- First gear of a drum motor, fixed in the end of the rotor shaft.
- Datum: the shaft's end face, z outward.
- Socket in the shaft: 20 H6, 44 deep, with a radial M6 set screw 9 mm inside the face. The shaft is 40 across there.
- Mating wheel: 75 teeth, normal module 2, 20 degrees, 13-degree right-hand helix, profile shift -0.4 module, from z = 7 to 32, on an axis 91.3 away.
- A bearing of 40 mm bore is passed over the pinion at assembly.
- 700 rpm, to be reduced to about 131. Torque 32 N m, peaks of about 65.
- Runs in gear oil, continuously.
- 600 pieces a year.

The reduction and centre distance give 14 teeth, left-handed. Unshifted, a hob would undercut fewer than 16 at this helix, so the profile is shifted outward by 0.4 module, matching the wheel. The tips reach 34.3 across and still pass the bearing.

The tooth force is 32 / 0.0144 m = 2.2 kN on small teeth that mesh most often, hence 16MnCr5, hobbed, case-hardened and ground. The face is 29 wide and overlaps the wheel by 2 mm on each side.

Pinion and shank are one piece, because a bore would leave little metal under a 25 mm root. The shank is 40 long and ground 0.022 to 0.044 over the socket. At the least interference it carries about 230 N m, well over the peak. A short flat between two shoulders takes the set screw, which stops the pinion creeping out. A 24 mm neck lets the hob run clear.

The model, in build123d:

```python
"""Input pinion. z = 0 is the middle of its teeth, and z runs into the shaft, opposite to the brief's; the shaft's end face is at z = 19.5.
A name that ends in _X is a station along the drum's axis, in the same direction."""

from math import acos, atan, cos, degrees, pi, radians, sin, tan
from build123d import *

EDGE = 1
INPUT_PRESS = 0.035  # the input pinion's ground shank in its ground socket: H6/s5, 0.022 to 0.044
UNDERCUT = (0.8, 0.3, 2.5, 15)  # DIN 509 E at ground shoulders: radius, depth, width, ramp
CENTRE_D = 6.7  # 60 degree centre holes
PRESSURE_ANGLE, HELIX, TIP_CHAMFER, THINNING = 20, 13, 1, 0.12  # each tooth is thinned by half the backlash
ROOT_ROUND, DEEP_ROOT_ROUND, RIM_ROOT_ROUND = 0.42, 0.5, 0.38  # modules: what a hob of ISO 53 profile A generates, the same far under the base circle, and what an internal gear is given, not used here
MODULE_1 = 2
INPUT_TEETH = 14
INPUT_SHIFT = 0.4  # modules of profile shift, outward on the input pinion and inward on its wheel
FIRST_MESH_X = -127.5
INPUT_W = 29
INPUT_SHANK_D, INPUT_SHANK_L, INPUT_NECK_D = 20, 40, 24
INPUT_FLAT_R = 9
INPUT_FLAT_L = 7
INPUT_SCREW_X = -99
ROTOR_X = (-108, 264)
CUT = Mode.SUBTRACT


def polar(r, angle):
    return r * cos(radians(angle)), r * sin(radians(angle))


def around(r, angles, z=0, facing=Location()):
    """Places on a circle about z."""
    return [Rot(0, 0, angle) * Pos(r, 0, z) * facing for angle in angles]


def evenly(count, first=0):
    return [first + 360 * k / count for k in range(count)]


def outline(*corners, plane=Plane.XZ, zero=0):
    """A closed outline through (r, z) corners, with z counted from zero. A third number rounds the corner, or chamfers it if negative."""
    with BuildSketch(plane) as sketch:
        with BuildLine():
            Polyline(*[(c[0], c[1] - zero) for c in corners], close=True)
        make_face()
        for r, z, size in (c for c in corners if len(c) == 3):
            corner = sketch.vertices().sort_by_distance((r, z - zero, 0))[0]
            fillet(corner, size) if size > 0 else chamfer(corner, -size)
    return sketch.sketch


def undercut(d, z, side, size=UNDERCUT):
    """The corners, in rising z, of the relief between a shoulder at z and the ground seat on that side of it."""
    radius, depth, width, ramp = size
    return [(d / 2 - depth, z, radius), (d / 2 - depth, z + side * (width - depth / tan(radians(ramp)))), (d / 2, z + side * width)][::side]


def centre_hole(z, side, d=CENTRE_D):
    """The corners, in the order of the outline, of the centre hole in a shaft that lies on that side of z."""
    return [(0, z + side * d / 2 / tan(radians(30))), (d / 2, z)][::side]


def pitch_radius(module, teeth, helix=0):
    return module * teeth / 2 / cos(radians(helix))


def tooth_tips(module, teeth, middle, width, helix=0, shift=0):
    """The two chamfered corners of a gear's blank."""
    return [(pitch_radius(module, teeth, helix) + (1 + shift) * module, middle + side * width / 2, -TIP_CHAMFER) for side in (-1, 1)]


def gap_outline(module, teeth, helix=0, shift=0, inner=False):
    """The gap between two involute teeth, centred on x, rounded at their roots and open past their tips."""
    pitch_r, pressure, out = pitch_radius(module, teeth, helix), atan(tan(radians(PRESSURE_ANGLE)) / cos(radians(helix))), -1 if inner else 1
    base_r, root_r, mouth_r = pitch_r * cos(pressure), pitch_r - out * (1.25 - shift) * module, pitch_r + out * (1.15 + shift) * module
    lean, rounding = acos(base_r / max(base_r, root_r)), module * (RIM_ROOT_ROUND if inner else DEEP_ROOT_ROUND if base_r - root_r > module / 2 else ROOT_ROUND)
    toe_r = root_r + out * rounding * (1 - sin(lean))
    foot_r = max(base_r, toe_r)

    def half(r):
        roll = acos(base_r / r)
        return degrees((pi / 2 - 2 * shift * tan(radians(PRESSURE_ANGLE))) / teeth + THINNING / 2 / pitch_r + out * (tan(roll) - roll - tan(pressure) + pressure))

    radii = [foot_r + (mouth_r - foot_r) * (k / 5) ** 1.5 for k in range(6)]
    floor = half(foot_r) - degrees(rounding * cos(lean) / root_r)
    with BuildSketch() as gap:
        with BuildLine():
            for side in (-1, 1):
                Spline(*[polar(r, side * half(r)) for r in radii])
                if toe_r < foot_r:
                    Line(polar(toe_r, side * half(foot_r)), polar(foot_r, side * half(foot_r)))
                TangentArc(polar(root_r, side * floor), polar(toe_r, side * half(foot_r)), tangent=polar(1, side * (floor + 90)))
            CenterArc((0, 0), mouth_r, -half(mouth_r), 2 * half(mouth_r))
            CenterArc((0, 0), root_r, -floor, 2 * floor)
        make_face()
    return gap.face()


def tooth_gaps(module, teeth, width, helix=0, shift=0):
    """What the hob takes from a blank about z = 0, where a tooth is centred on x. A positive helix is right-handed."""
    run = width + 2 * TIP_CHAMFER
    twist, face = degrees(run * tan(radians(helix)) / pitch_radius(module, teeth, helix)), gap_outline(module, teeth, helix, shift)
    gap = Solid.extrude_linear_with_rotation(face, (0, 0, 0), (0, 0, run), twist) if helix else Solid.extrude(face, (0, 0, run))
    return [place * gap for place in around(0, evenly(teeth, 180 / teeth - twist / 2), -run / 2)]


INPUT_FIT_D = INPUT_SHANK_D + INPUT_PRESS


def input_pinion_section():
    nose, tail = FIRST_MESH_X - INPUT_W / 2, ROTOR_X[0] + INPUT_SHANK_L
    return outline(*centre_hole(nose, 1), *tooth_tips(MODULE_1, INPUT_TEETH, FIRST_MESH_X, INPUT_W, HELIX, INPUT_SHIFT), (INPUT_NECK_D / 2, nose + INPUT_W, 0.6), (INPUT_NECK_D / 2, ROTOR_X[0]),
                   *undercut(INPUT_FIT_D, ROTOR_X[0], 1), (INPUT_FIT_D / 2, tail, -EDGE), *centre_hole(tail, -1), zero=FIRST_MESH_X)


with BuildPart() as pinion:
    revolve(input_pinion_section(), Axis.Z)
    with Locations((INPUT_FLAT_R, 0, INPUT_SCREW_X - FIRST_MESH_X)):
        Box(INPUT_SHANK_D, INPUT_SHANK_D, INPUT_FLAT_L, align=(Align.MIN, Align.CENTER, Align.CENTER), mode=CUT)
    add(tooth_gaps(MODULE_1, INPUT_TEETH, INPUT_W, -HELIX, INPUT_SHIFT), mode=CUT)

result = pinion.part
```
